At the robot's shoulder a reducer's output has to be tied to the fixed cheek beside it. This part makes that link and carries the joint's whole torque, 204 N m at peak.

Measure from the reducer's output face, outward. The reducer offers a 40 mm centring recess, 1.8 mm deep, and twelve M4 threads on a 57 mm circle. The cheek's seat lies at 8.5 mm, with a 68 mm bore and a 90.6 mm recess round it. It has twelve M4 threads on an 80 mm circle and a hole for a 3 mm dowel on the same circle, halfway between two screws. An 18 mm pulley neck spins through the middle. The pulley's flange, 55 mm across, spins from 15.5 mm on. The belt's near edge runs at 17.25 mm, round the pulley and out over one side of the part. The part goes in from outside, after the arm stands in its fork. Yearly need: 300.

Two concentric pilots matter most here, because they line the reducer up with the cheek. Both are turned: 39.98 mm for the reducer, 1.5 mm long, and 67.98 mm for the cheek.

The screws must carry 204 N m by friction. On the 57 mm circle that is 204 / (0.0285 × 12) = 600 N each, on the 80 mm circle 425 N. Class 12.9 M4 screws can hold that, and 7075-T6 bears their heads well.

The belt limits the height. The inner heads are counterbored, with 6 mm of metal left under them. The outer ones stand on a rim 90 mm across and 3.5 mm thick, so they end at 8.5 + 3.5 + 4 = 16 mm, 1.25 mm below the belt. They stand 9 mm outside the pulley's flange, which clears the part's own top, at 12 mm, by 3.5 mm.

A 20 mm bore clears the spinning neck by 1 mm all round. The 3 mm dowel hole in the rim clocks the flange. The screw and dowel holes are drilled on the mill after turning, and the dowel hole is then reamed.

The model, in OpenSCAD:

```openscad
// J2 drive flange.

$fn = 180;

LEAD_IN = 0.5;
PLAY = 0.02;  // off the spigot of each pilot
CLEAR = 4.5;  // M4
COUNTERBORE = 8;

unit_out_pcd = 57;
unit_out_n = 12;
unit_pilot = 40;
UNIT_SPIGOT = 1.5;

fork_hub = 45;
fork_seat = 53.5;
fork_bore = 68;
fork_rim = 90;
fork_rim_t = 3.5;
fork_pcd = 80;
fork_n = 12;
fork_grip = 6;
fork_hole = 20;
FORK_DOWEL = 3;

thick = fork_seat - fork_hub;
top = thick + fork_rim_t;
eps = 0.01;

module circle_of(pcd, count, start = 0) {
    for (k = [0 : count - 1])
        rotate([0, 0, start + k * 360 / count])
            translate([pcd / 2, 0, 0])
                children();
}

module hole(d, start, end) {
    translate([0, 0, start])
        cylinder(d = d, h = end - start);
}

// From the reducer's output face outward.
module drive_flange_profile() {
    spigot_r = (unit_pilot - PLAY) / 2;
    bore_r = (fork_bore - PLAY) / 2;
    rim_r = fork_rim / 2;
    pilot_r = unit_pilot / 2;
    hole_r = fork_hole / 2;
    c = LEAD_IN;

    polygon([
        // outside
        [spigot_r - c, -UNIT_SPIGOT], [spigot_r, -UNIT_SPIGOT + c],
        [spigot_r, 0],
        [bore_r - c, 0], [bore_r, c],
        [bore_r, thick],
        [rim_r - c, thick], [rim_r, thick + c],
        [rim_r, top - c], [rim_r - c, top],
        // inside
        [pilot_r + c, top], [pilot_r, top - c],
        [pilot_r, thick],
        [hole_r + c, thick], [hole_r, thick - c],
        [hole_r, -UNIT_SPIGOT + c], [hole_r + c, -UNIT_SPIGOT]
    ]);
}

difference() {
    rotate_extrude() drive_flange_profile();

    // output screws
    circle_of(unit_out_pcd, unit_out_n) {
        hole(CLEAR, -eps, top + eps);
        hole(COUNTERBORE, fork_grip, top + eps);
    }

    // fork screws
    circle_of(fork_pcd, fork_n)
        hole(CLEAR, thick - eps, top + eps);

    // fork dowel
    circle_of(fork_pcd, 1, 180 + 180 / fork_n)
        hole(FORK_DOWEL, thick - eps, top + eps);
}
```
